This link is a robot's forearm and rolls about its own length. Positions are in mm from the elbow: x forward, y left, z up. Behind, a gear unit offers a 60 mm output at x = 68 with sixteen M3 on a 54 circle, and a 22 mm cable tube with a 25 mm collar through its middle. In front, the wrist bolts on at x = 175: M4 at y, z = ±23, ±37.5, 3 mm dowels at 8, 37 and −8, −37. Two motors, 40 square and 66 long, lie crosswise at x, z = 140.2, 20.5 and 140.9, −20.5, with flanges at y = 31 and −31; each hangs on two M4, 27 either side at z = ±31. A socket plate faces forward at x = 100, M3 at y, z = ±18.6, 60; its socket reaches in at 0, 55.5 and its four hose barbs at ±20.3 and ±29.8, 51.3. The cables are tied to a small plate in front of the gear unit, on two M4 at y, z = ±6, −18.5, and an earth ring takes one M4. Side covers meet y = ±44, each on three M3 at x, z = 69, 0 and 170, ±41. All of it must roll within a radius of 69.5. Peak torque is 21 N m in roll and 44 N m in bending. 1,500 a year.

Two motors lying crosswise have to enter from the sides, so the link is a box that is open left and right. It is a gravity die casting in A356, and one sand core forms the whole inside. Top and bottom walls are 4.5 mm thick and 92 mm apart over the outside, which leaves 83 mm for two 40 mm motors stacked 1 mm apart.

The rear is a web 9 mm thick. Its sixteen M3 screws go in from the front, through a 61 mm opening in the wrist face, and each carries only 21 / (0.027 × 16) = 49 N in roll. The cable tube snaps into the middle of the web.

Long chamfers take off the four corners, deepest at the rear. A hump on top carries the socket plate. The plate's screws go into two bosses, 7 mm across, inside it.

The model, in CadQuery:

```python
"""Arm 4."""

import math
import cadquery as cq

FOREARM = 250
WALL = 4.5  # castings
DRAFT = 1.1
LEAD_IN = 0.4
PITCH = {3: 0.5, 4: 0.7}
CLEAR = {3: 3.4}
DRILL_POINT = math.tan(math.radians(20)) / 2

BELTS = {5: (25, 20, 97), 6: (25, 25, 99)}  # driver, driven, teeth
BELT_PITCH = 3
MODULE = BELT_PITCH / math.pi


def centres(j):
    """Distance between the pulleys of a joint, from the length of its belt."""
    driver, driven, teeth = BELTS[j]
    free = BELT_PITCH * (teeth - (driver + driven) / 2) / 4
    return round(free + math.sqrt(free ** 2 - ((driven - driver) * MODULE) ** 2 / 8), 1)


TUBE, TUBE_COLLAR, TUBE_COLLAR_DEPTH = 22, 25, 1.5
ORIGIN_MARK = (3, 53)  # width and top of the rib that lines up with one on the link behind when the roll is at zero
J4_SEAT = 38
J4_PILOT, J4_LENGTH, J4_DRIVEN = 60, 30, (54, 16)
ARM4_REAR = 63
WRIST_JOINT = 175
ARM4_HALF = 44
ARM4_TOP = 46
ARM4_INSIDE, J4_WEB, WRIST_MOTOR_FACE = 41.5, 77, 31
J4_OUTPUT = J4_SEAT + J4_LENGTH
CORNER_ROWS = [(58, 72), (66, 81), (90, 81), (120, 90), (141, 96), (190, 96)]  # x, and |y| + |z| on the four long chamfers
ARM4_SIDE = [(190, 50), (72, 50), (ARM4_REAR + 1, ARM4_TOP - 1), (58, 37),
             (58, -37), (ARM4_REAR + 1, 1 - ARM4_TOP), (72, -50), (190, -50)]
HUMP_FACE = 100
HUMP_SECTION = [(39, 30), (37.5, 57.5), (20, 65), (0, 65.5), (-20, 65), (-37.5, 57.5), (-39, 30)]
HUMP_SIDE = [(ARM4_REAR + 1, 20), (HUMP_FACE + 2, 20), (HUMP_FACE + 0.7, 80), (89, 80), (ARM4_REAR + 1.5, ARM4_TOP + 2)]
USER_AIR = [(20.3, 51.3), (29.8, 51.3), (-29.8, 51.3), (-20.3, 51.3)]
USER_PLATE_SOCKET, USER_PLATE_SCREWS = (0, 55.5), [(18.6, 60), (-18.6, 60)]
USER_BOSS = (7, 10.5)  # diameter and depth of the bosses that take the user plate's screws
FORK_GAP = 31
SCALLOP = ARM4_TOP - 1.2  # floor of the dish that the fork's gap runs out in
ARM4_COVER_SCREWS = [(69, 0), (170, 41), (170, -41)]
WRIST_BOLTS, WRIST_DOWELS = [(23, -37.5), (23, 37.5), (-23, 37.5), (-23, -37.5)], [(8, 37), (-8, -37)]
WRIST_MOTOR_RISE = 20.5  # J5 over the axis and J6 under it
WRIST_MOTOR_X = {j: FOREARM - math.sqrt(centres(j) ** 2 - WRIST_MOTOR_RISE ** 2) for j in (5, 6)}
WRIST_MOTOR_SLOTS = [(27, -10.5), (-27, -10.5)]
ARM4_TIE_HOLES = [(-6, -18.5), (6, -18.5)]
ARM4_EARTH, ARM4_EARTH_LEVEL = (92, -27), -33


def block(x0, x1, y0, y1, z0, z1):
    return cq.Workplane("XY").box(x1 - x0, y1 - y0, z1 - z0, centered=False).translate((x0, y0, z0))


def both_sides(body):
    """A body and its copy half a turn round the arm's axis."""
    return body.union(body.rotate((0, 0, 0), (1, 0, 0), 180))


def long_chamfers(inset):
    sections = []
    for x, k in CORNER_ROWS:
        k -= inset * math.sqrt(2)
        sections.append(cq.Wire.makePolygon(
            [cq.Vector(x, k, 0), cq.Vector(x, 0, k), cq.Vector(x, -k, 0), cq.Vector(x, 0, -k)], close=True))
    return cq.Workplane(obj=cq.Solid.makeLoft(sections, True))


def hump(inset):
    section = cq.Workplane("YZ", origin=(60, 0, 0)).polyline(HUMP_SECTION).close()
    side = cq.Workplane("XZ", origin=(0, 50, 0)).polyline(HUMP_SIDE).close()
    if inset:
        section = section.offset2D(-inset)
        side = side.offset2D(-inset * 1.2)
    body = (
        section.extrude(60)
        .edges("|X").edges(">>Z[-2]").fillet(20 - inset)
        .edges("|X").edges(">>Z[1]").fillet(6 - inset)
        .intersect(side.extrude(100))
    )
    if not inset:
        slope = body.faces().filter(lambda face: face.normalAt().dot(cq.Vector(-1, 0, 1)) > 1.2)
        body = slope.edges().filter(lambda edge: edge.Center().z > ARM4_TOP + 3).fillet(4)
    return body


def arm4_room():
    room = block(J4_WEB + 1, WRIST_JOINT - 3.5, -50, 50, -ARM4_INSIDE, ARM4_INSIDE).edges("|Y").fillet(3)
    room = room.union(both_sides(block(150, 185, WRIST_MOTOR_FACE + 1, 50, -37, 37)))
    room = room.intersect(long_chamfers(3))
    room = room.union(hump(3.5).intersect(block(J4_WEB - 4, J4_WEB + 56, -50, 50, 33, 93)))

    # bosses of the user plate's screws
    room = room.cut(
        cq.Workplane("YZ", origin=(HUMP_FACE - USER_BOSS[1], 0, 0))
        .pushPoints([(y, z + WALL / 2) for y, z in USER_PLATE_SCREWS])
        .slot2D(WALL + USER_BOSS[0], USER_BOSS[0], 90)
        .extrude(USER_BOSS[1])
    )
    # boss of the earth screw
    room = room.cut(
        cq.Workplane("XZ", origin=(0, ARM4_EARTH_LEVEL + 10, 0))
        .center(ARM4_EARTH[0], (ARM4_EARTH[1] - 50) / 2)
        .slot2D(50 + ARM4_EARTH[1] + 9, 9, 90)
        .extrude(11)
    )
    # posts of the motor plates
    for x0, x1 in ((107.5, 118), (163, 175.5)):
        for top, level in ((48, WRIST_MOTOR_FACE - 1), (36, WRIST_MOTOR_FACE + 1)):
            room = room.cut(both_sides(block(x0, x1, 19, level, 26, top).edges("|Y").fillet(4)))
    # bosses of the wrist bolts and dowels
    for y, z in WRIST_BOLTS + WRIST_DOWELS:
        room = room.cut(
            cq.Workplane("YZ", origin=(WRIST_JOINT - 8, 0, 0))
            .center(y, 1.15 * z)
            .slot2D(0.3 * abs(z) + 8, 8, 90)
            .extrude(8)
        )
    # bosses of the cover screws
    room = room.cut(both_sides(
        cq.Workplane("XZ", origin=(0, 8 - ARM4_HALF, 0))
        .pushPoints(ARM4_COVER_SCREWS[1:])
        .circle(7.5 / 2)
        .extrude(50 - (ARM4_HALF - 8))
    ))
    return room.union(cq.Workplane("YZ", origin=(150, 0, 0)).circle(58 / 2).extrude(35))


def arm4_casting():
    casting = (
        cq.Workplane("XZ", origin=(0, ARM4_HALF, 0)).polyline(ARM4_SIDE).close().extrude(2 * ARM4_HALF)
        .edges("|Y").edges(">>X[1]").fillet(6)  # rounds off the rear edges
        .intersect(block(ARM4_REAR, WRIST_JOINT, -50, 50, -ARM4_TOP, ARM4_TOP))
        .intersect(long_chamfers(0))
        .union(hump(0))
    )
    dish = cq.Solid.makeCone(FORK_GAP + 1, 25, ARM4_TOP + 0.2 - SCALLOP,
                             cq.Vector(190, 0, ARM4_TOP + 0.2), cq.Vector(0, 0, -1))
    casting = casting.cut(both_sides(cq.Workplane(obj=dish)))
    mark = (
        cq.Workplane("XY", origin=(ARM4_REAR + 6.75, 0, ARM4_TOP - 2))
        .slot2D(6.5 + ORIGIN_MARK[0], ORIGIN_MARK[0])
        .extrude(ORIGIN_MARK[1] - ARM4_TOP + 2, taper=DRAFT)
    )
    return casting.union(mark).cut(arm4_room())


def bored(body, face, points, d, depth, pilot, past):
    """Holes whose pilot drill goes past the full depth."""
    profile = [(0, 0), (d / 2, 0), (d / 2, -depth), (pilot / 2, -depth), (pilot / 2, -depth - past),
               (0, -depth - past - pilot * DRILL_POINT)]
    tool = cq.Workplane("XZ").polyline(profile).close().revolve(360, (0, 0, 0), (0, 1, 0)).val()
    return body.copyWorkplane(face).pushPoints(points).cutEach(lambda loc: tool.moved(loc), True)


def tapped(body, face, points, d, depth):
    return bored(body, face, points, d, depth, d - PITCH[d], 2 * PITCH[d])


piece = arm4_casting()

# pilot of the J4 reducer, seat of the cable tube and its collar, seat of the output screws
pilot, tube = J4_PILOT / 2, TUBE / 2
collar = (TUBE_COLLAR + 1) / 2
piece = piece.cut(
    cq.Workplane("XY")
    .polyline([
        (ARM4_REAR, 0), (ARM4_REAR, pilot + LEAD_IN), (ARM4_REAR + LEAD_IN, pilot), (J4_OUTPUT, pilot),
        (J4_OUTPUT, tube + LEAD_IN), (J4_OUTPUT + LEAD_IN, tube), (J4_WEB - TUBE_COLLAR_DEPTH, tube),
        (J4_WEB - TUBE_COLLAR_DEPTH, collar), (J4_WEB, collar), (J4_WEB, 60.5 / 2), (J4_WEB + 2, 60.5 / 2),
        (J4_WEB + 2, 0),
    ])
    .close()
    .revolve(360, (0, 0, 0), (1, 0, 0))
)
# way to the output screws
piece = piece.cut(cq.Workplane("YZ", origin=(WRIST_JOINT - 11, 0, 0)).circle(61 / 2).extrude(11))

# output screws and cable plate screws
web = cq.Workplane("YZ", origin=(J4_WEB, 0, 0))
piece = (
    piece.copyWorkplane(web)
    .polarArray(J4_DRIVEN[0] / 2, 180 / J4_DRIVEN[1], 360, J4_DRIVEN[1])
    .hole(CLEAR[3], J4_WEB - J4_OUTPUT + 1)
)
piece = piece.copyWorkplane(web).pushPoints(ARM4_TIE_HOLES).hole(4, J4_WEB - J4_OUTPUT + 1.5)

# wrist bolts and dowels
wrist = cq.Workplane("YZ", origin=(WRIST_JOINT, 0, 0))
piece = tapped(piece, wrist, WRIST_BOLTS, 4, 13.5)
piece = bored(piece, wrist, WRIST_DOWELS, 3, 5, 2.8, 1)

# seat of the user plate, window of the user socket, hose barbs and user plate screws
piece = piece.cut(block(HUMP_FACE, HUMP_FACE + 2, -49, 49, ARM4_TOP + 0.5, 76))
user = cq.Workplane("YZ", origin=(HUMP_FACE, 0, 0))
for y in (-7, 7, 0):
    piece = piece.copyWorkplane(user).pushPoints([(y, USER_PLATE_SOCKET[1])]).hole(12, 4)
piece = piece.copyWorkplane(user).pushPoints(USER_AIR).hole(8.5, 4)
piece = tapped(piece, user, USER_PLATE_SCREWS, 3, 7)

# seat of the earth ring and earth screw
piece = (
    piece.copyWorkplane(cq.Workplane("XZ", origin=(0, ARM4_EARTH_LEVEL - 2, 0)))
    .pushPoints([ARM4_EARTH])
    .hole(10, 2)
)
piece = tapped(piece, cq.Workplane("XZ", origin=(0, ARM4_EARTH_LEVEL, 0)), [ARM4_EARTH], 4, 7)

# seats of the motor plates, motor plate screws and cover screws
piece = piece.cut(both_sides(block(103, 182, WRIST_MOTOR_FACE, WRIST_MOTOR_FACE + 1, 8, 37)))
for side, j in ((1, 5), (-1, 6)):
    motor_face = cq.Workplane(cq.Plane((0, side * WRIST_MOTOR_FACE, 0), (1, 0, 0), (0, side, 0)))
    rim = cq.Workplane(cq.Plane((0, side * ARM4_HALF, 0), (1, 0, 0), (0, side, 0)))
    screws = [(WRIST_MOTOR_X[j] + u, v - WRIST_MOTOR_RISE) for u, v in WRIST_MOTOR_SLOTS]
    piece = tapped(piece, motor_face, screws, 4, WRIST_MOTOR_FACE - 17.5)
    piece = tapped(piece, rim, ARM4_COVER_SCREWS, 3, 6.5)

result = piece
```
